A robot's pump hangs on a pipe that telescopes out of a larger one. This ring closes the front of the outer pipe, guides the inner pipe and keeps water in and mud out.

Datum: the front end of the outer pipe; distances run forward.
- Outer pipe: 6061 aluminium, 273 × 4 mm, to be joined watertight.
- Inner pipe: 250 mm, hard anodised, sliding 500 mm at 50 mm/s.
- Bought soft parts: a wiper for a groove 262 × 7 mm, a seal for a groove 270 × 16 mm, and a guide strip 2.5 mm thick and 25 wide.
- A second ring 280 mm behind this one must share its axis.
- Side load from the pump: 9 kN. Water: 2.5 bar.
- Room: 195 mm forward, and 350 mm between the cylinders at the sides.
- 60 are needed a year.

Sealing a sliding pipe takes a true bore, and welding would spoil one. So the ring is turned from thick 6061 tube, which welds to the pipe, with stock left inside. After welding it is bored and grooved in one set-up with the rear ring.

From the front come the wiper, the seal and the guide strip. Mud meets the wiper first, and the strip runs in grease behind the seal. The strip's groove is 255.6 mm, which leaves 0.6 mm of play on the pipe. Under 9 kN it sees 9,000 / (250 × 25) = 1.4 MPa. Between the grooves the bore is 253 mm, so the pipe never touches aluminium.

The ring is 80 mm long and 296 mm across, which leaves 13 mm of wall behind the deepest groove. A socket 8 mm deep takes the pipe's end and centres it for welding. The front end has the same recess, left empty.

The part in FreeCAD (millimetres):

```python
"""Guide ring. z = 0 is its front end, 72 ahead of the outer pipe's front end, and z runs backward."""

import FreeCAD as App
import Part
from FreeCAD import Vector

OUTER_D = 273
RING_D = 296
RING_L = 80
SOCKET = 8
WIPER, PIPE_SEAL, WEAR_BAND = (11, 7, 262), (23, 16, 270), (43, 25, 255.6)  # start, width and groove diameter in a guide ring
RING_BORE = 253


def half_section(*corners):
    """A face to revolve about z, through corners (diameter, z), or (diameter, z, chamfer)."""
    ends = [Vector(c[0] / 2, 0, c[1]) for c in corners]
    points = []
    for i, c in enumerate(corners):
        if len(c) == 3:
            for neighbour in (ends[i - 1], ends[(i + 1) % len(ends)]):
                points.append(ends[i] + (neighbour - ends[i]).normalize() * c[2])
        else:
            points.append(ends[i])
    return Part.Face(Part.makePolygon(points + [points[0]]))


def guide_ring(grooves, bore=RING_BORE):
    """A ring with a socket at each end; z runs backward from its front end."""
    socket = OUTER_D + 0.5
    steps = [c for z, wide, d in sorted(grooves, reverse=True) for c in ((bore, z + wide), (d, z + wide), (d, z), (bore, z))]
    half = half_section((socket, 0), (RING_D, 0, 2), (RING_D, RING_L, 2), (socket, RING_L), (socket, RING_L - SOCKET), (bore, RING_L - SOCKET), *steps,
                        (bore, SOCKET, 1), (socket, SOCKET))
    return half.revolve(Vector(0, 0, 0), Vector(0, 0, 1), 360)


result = guide_ring((WEAR_BAND, PIPE_SEAL, WIPER))
Part.show(result)
```
